We need the rear end of a coolant plug: it closes the housing, holds the hose, backs up the valve's spring and stops the valve. Coolant is 25% propylene glycol, 1 l/min, at 6 bar and 15 bar in the proof test.

Positions are from the plug's tip. The housing's bore is 10 mm up to 27, 12.5 mm up to 27.8, threaded M13 x 0.5 up to 33, then 15 mm up to its end at 35. An O-ring 10 x 1 lies against the step at 27. The valve's skirt, 9.9 mm outside and 8.9 mm inside, must stop at 26.5. Its spring is 8.6 mm outside and 7 mm inside and needs its seat at 33.5.

The hose is 6 mm inside and 12.5 mm outside, held by a 7 mm wide band clamp. It may be tugged sideways with 100 N at its fitting. Nothing but the hose joint may stand out behind the housing. Yearly need: 2,000.

Everything here is round, so the tail is turned from bar, in 316 for the coolant's sake.

Its front is a 9.9 mm pilot that fits the housing's bore and ends at 26.5 mm, where the valve's skirt meets it. A face at 27.75 mm squeezes the O-ring to 0.75 mm, by 25%. Behind it come 3.4 mm of full thread, nearly 7 turns, on the dry side of the ring where thread-locker is safe. The 14.9 mm head seats at 33 mm and finishes flush, so two 1.5 mm holes in its face take a pin spanner.

Inside, an 8.9 mm pocket seats the spring at 33.5 mm; the bore then narrows from 7 to 5 mm, where coolant runs at 0.85 m/s.

The barb is 15 mm long. The hose starts on a 5.6 mm tip and passes a 7.4 mm ridge, and the clamp fits on the 11 mm behind that. At the barb's root the narrowing bore is still 5.27 mm wide, so a tug at the tip gives 100 × 15 / 16.8 mm³ = 89 MPa there, of about 205.

The part in CadQuery (millimetres):

```python
"""Tail."""

from math import radians, tan
import cadquery as cq

BARB_D, RIDGE_D, TIP_D, RIDGE_AT, RIDGE_LAND, BARB_L = 6.6, 7.4, 5.6, 11, 0.5, 15
BORE_D = 5
PLUG_L = 35
CONE = tan(radians(30))
CHAMBER_D = 10
FIT = 0.1
THREAD_D = 13
THREAD_PITCH = 0.5
RELIEF_W = 0.9
GLAND_D, GLAND_Z, HEAD_D, HEAD_Z, TAIL_Z = THREAD_D - THREAD_PITCH, (27, 27.75), 15, 33, 26.5
RELIEF_D = GLAND_D - 2 * FIT
TAIL_LAND = 0.6
SKIRT_D = CHAMBER_D - FIT
PASSAGE_D = 7
POCKET_D = 8.9
POCKET_Z = (8, 33.5)
PIN_D, PIN_R, PIN_H = 1.5, 5.9, 1.2  # holes for a pin spanner


def turned(points):
    """Revolves a closed outline of (radius, z) about Z."""
    return cq.Workplane("XZ").polyline(points).close().revolve(360, (0, 0), (0, 1))


def barb(z):
    """The barb's outline from its shoulder at z to its tip."""
    return [(BARB_D / 2, z), (BARB_D / 2, z + RIDGE_AT), (RIDGE_D / 2, z + RIDGE_AT), (RIDGE_D / 2, z + RIDGE_AT + RIDGE_LAND), (TIP_D / 2, z + BARB_L)]


def tail_outline():
    """From the pilot, which stops the poppet, over the face that squeezes the O-ring, to the thread's start."""
    land = GLAND_Z[1] + TAIL_LAND
    return [(SKIRT_D / 2, TAIL_Z), (SKIRT_D / 2, GLAND_Z[1]), (RELIEF_D / 2, GLAND_Z[1]), (RELIEF_D / 2, land), (THREAD_D / 2, land + (THREAD_D - RELIEF_D) / 2)]


head, relief = (HEAD_D - FIT) / 2, HEAD_Z - RELIEF_W
tail = turned([(POCKET_D / 2, TAIL_Z), *tail_outline(), (THREAD_D / 2, relief), (RELIEF_D / 2, relief), (RELIEF_D / 2, HEAD_Z), (head, HEAD_Z), (head, PLUG_L), *barb(PLUG_L),
               (BORE_D / 2, PLUG_L + BARB_L), (BORE_D / 2, POCKET_Z[1] + (PASSAGE_D - BORE_D) / 2 / CONE), (PASSAGE_D / 2, POCKET_Z[1]), (POCKET_D / 2, POCKET_Z[1])])
pins = cq.Workplane("XY", origin=(0, 0, PLUG_L)).pushPoints([(PIN_R, 0), (-PIN_R, 0)]).circle(PIN_D / 2).extrude(-PIN_H)

result = tail.cut(pins)
```
